A bar light has to hang level beside a camera post, on its left, and reach out over a conveyor. The post is an 80 mm square profile with two upright slots for M8 in each face, 20 mm to either side of the middle. The light weighs 0.5 kg and is 305 mm long, 64 mm wide and 32 mm high. Its centre lies 62 mm out from the post's left face and 165 mm forward of the post's middle, with four M5 threads in its top on 36 x 270 mm. The height must be adjustable on the post, and the light should not sag by more than 1 mm. It is used indoors; 1,000 a year.

Post and light meet at a right angle, one face upright and one level, so a single folded sheet joins them. I use 5 mm 5052, laser-cut, bent at 7.5 mm inner radius and anodised.

The upright flange is 80 mm wide, like the post, and hangs 42 mm down. Two 9 mm holes, 40 mm apart, lie over the slots, so the bracket slides to its height before the screws are tightened. The shelf is 78 mm wide and 383 mm long. It covers the whole light, which hangs from four 5.5 mm holes.

The shelf stands out 295 mm beyond the post. The light's 4.7 N acts 125 mm out, and the shelf's own 3 N at 147 mm. Together they give about 1,030 N mm, or 3 MPa over 78 x 5²/6 = 325 mm³. The tip sinks about 0.3 mm by bending and less than 0.5 mm with the twist at the fold, even without counting the light's own stiffness, so no rib or second bend is needed.

CAD program (CadQuery, mm):

```python
"""Left light bracket."""

import cadquery as cq

CLEAR = {3: 3.4, 4: 4.5, 5: 5.5, 6: 6.6, 8: 9, 10: 11}  # ISO 273 medium
ALUMINIUM_BEND = 1.5  # inner radius of a bend in thick 5052, in thicknesses

POST = 80
SLOT_PITCH = 40
LIGHT_X = 62
LIGHT_Y = 165
LIGHT_SCREWS = [(x, y) for x in (-18, 18) for y in (-135, 135)]
SHELF_T, SHELF_W, SHELF_Y, SHELF_DROP, SHELF_SCREW_Z = 5, 98, (-48, 335), 42, -26


def make_right_light_bracket():
    outer = (ALUMINIUM_BEND + 1) * SHELF_T
    section = (
        cq.Workplane("XZ")
        .moveTo(0, -SHELF_DROP)
        .lineTo(0, SHELF_T - outer)
        .tangentArcPoint((outer, SHELF_T), relative=False)
        .lineTo(SHELF_W / 2, SHELF_T)
        .lineTo(SHELF_W / 2, 0)
        .lineTo(outer, 0)
        .tangentArcPoint((SHELF_T, SHELF_T - outer), relative=False)
        .lineTo(SHELF_T, -SHELF_DROP)
        .close()
    )
    shelf = (
        cq.Workplane("XY")
        .box(SHELF_W - 4 * SHELF_T, SHELF_Y[1] - SHELF_Y[0], SHELF_T, centered=False)
        .edges("|Z")
        .fillet(4)
        .translate((4 * SHELF_T, SHELF_Y[0], 0))
    )
    post_holes = (
        cq.Workplane("YZ")
        .pushPoints([(-SLOT_PITCH / 2, SHELF_SCREW_Z), (SLOT_PITCH / 2, SHELF_SCREW_Z)])
        .circle(CLEAR[8] / 2)
        .extrude(SHELF_T)
    )
    light_holes = (
        cq.Workplane("XY", origin=(LIGHT_X, LIGHT_Y, 0))
        .pushPoints(LIGHT_SCREWS)
        .circle(CLEAR[5] / 2)
        .extrude(SHELF_T)
    )
    return section.extrude(POST / 2, both=True).union(shelf).cut(post_holes).cut(light_holes)


result = make_right_light_bracket().mirror("YZ")
```
